This panel closes the space over the front door of a clean-room pass box and carries its instruments. Positions are from the centre of its recess, 530 wide and 524 mm high.

- Its face lies flush with the posts beside it. It is lifted 9 mm to come off.
- A foam gasket 502 mm square and 8 wide sits on a frame 5.5 mm behind the posts' face. It works at 4 mm thick and pushes back with 400 N.
- Gauge: 10 mm up, body 114 mm, in a surround 161 x 179 mm.
- Two test ports: 205 mm left and right, 10 up, with M20 shanks and 25.4 mm shoulders.
- Keypad: 130 mm down, put in from the front; body 148 x 43, fascia 158 x 53 mm.
- Four angles with 14 mm feet carry the panel from behind. Their heels lie 240 mm left and right, 231 up and 240.8 down.
- The face is wiped daily with 70% isopropyl alcohol and shows no screws.
- 600 a year.

With the gasket at 4 mm on a frame 5.5 mm back, a sheet of 1.5 mm brings the face flush. I laser-cut it flat from 304, which stands the daily alcohol. It needs no folded edges, because the four angles behind it hold it against the gasket. That load is only 400 N over about 1980 mm of foam, or 0.2 N/mm. The angles are spot welded on, so no screw pierces the face.

The panel is 529 x 524 mm. That leaves 0.5 mm on each side to lift it between the posts, and it covers the gasket all round.

Each opening is hidden by what it carries:

- The gauge's hole is 115 mm for its 114 mm body, well inside the surround.
- The keypad's cut-out is 150 x 45 mm. The body passes with 1 mm a side, and the fascia laps the edge by 4 mm.
- The port holes are 20.4 mm, which leaves the 25.4 mm shoulders a seat 2.5 mm wide.

The model, in FreeCAD:

```python
"""Front panel. Carries the instruments; it hangs on hooks behind it, so that no screw shows."""

import FreeCAD as App
import Part
from FreeCAD import Vector

WIDTH = 610
HEIGHT = 1100
PLATE_T = 1.5  # the panel's sheet, and the radius of its corners
POST = 40
HEAD_Z = 576  # underside of the upper panels
DOORWAY_W = WIDTH - 2 * POST
PANEL_H = HEIGHT - HEAD_Z
PANEL_Z = HEAD_Z + PANEL_H / 2
PANEL_PLAY = 0.5
GAUGE_Z = 848
GAUGE_CUTOUT = 115
KEYPAD_Z = 708
KEYPAD_CUTOUT = (150, 45)
BOARD_R = 2
PORT_X = 205
SHANK_D = 20
BOTH = (-1, 1)


def pair(span, about=(0, 0)):
    return [(about[0] + i * span / 2, about[1]) for i in BOTH]


def rounded_plate(width, height, radius, y=0):
    plate = Part.makeBox(width, height, PLATE_T, Vector(-width / 2, y - height / 2, -PLATE_T))
    corners = [e for e in plate.Edges if e.BoundBox.ZLength > PLATE_T / 2]
    return plate.makeFillet(radius, corners)


def round_cutout(radius, x, y):
    return Part.makeCylinder(radius, PLATE_T, Vector(x, y, -PLATE_T))


panel = rounded_plate(DOORWAY_W - 2 * PANEL_PLAY, PANEL_H, PLATE_T)
cutouts = [
    rounded_plate(*KEYPAD_CUTOUT, BOARD_R, KEYPAD_Z - PANEL_Z),
    round_cutout(GAUGE_CUTOUT / 2, 0, GAUGE_Z - PANEL_Z),
]
for x, y in pair(2 * PORT_X, (0, GAUGE_Z - PANEL_Z)):
    cutouts.append(round_cutout(SHANK_D / 2 + 0.2, x, y))

result = panel.cut(cutouts)
Part.show(result)
```
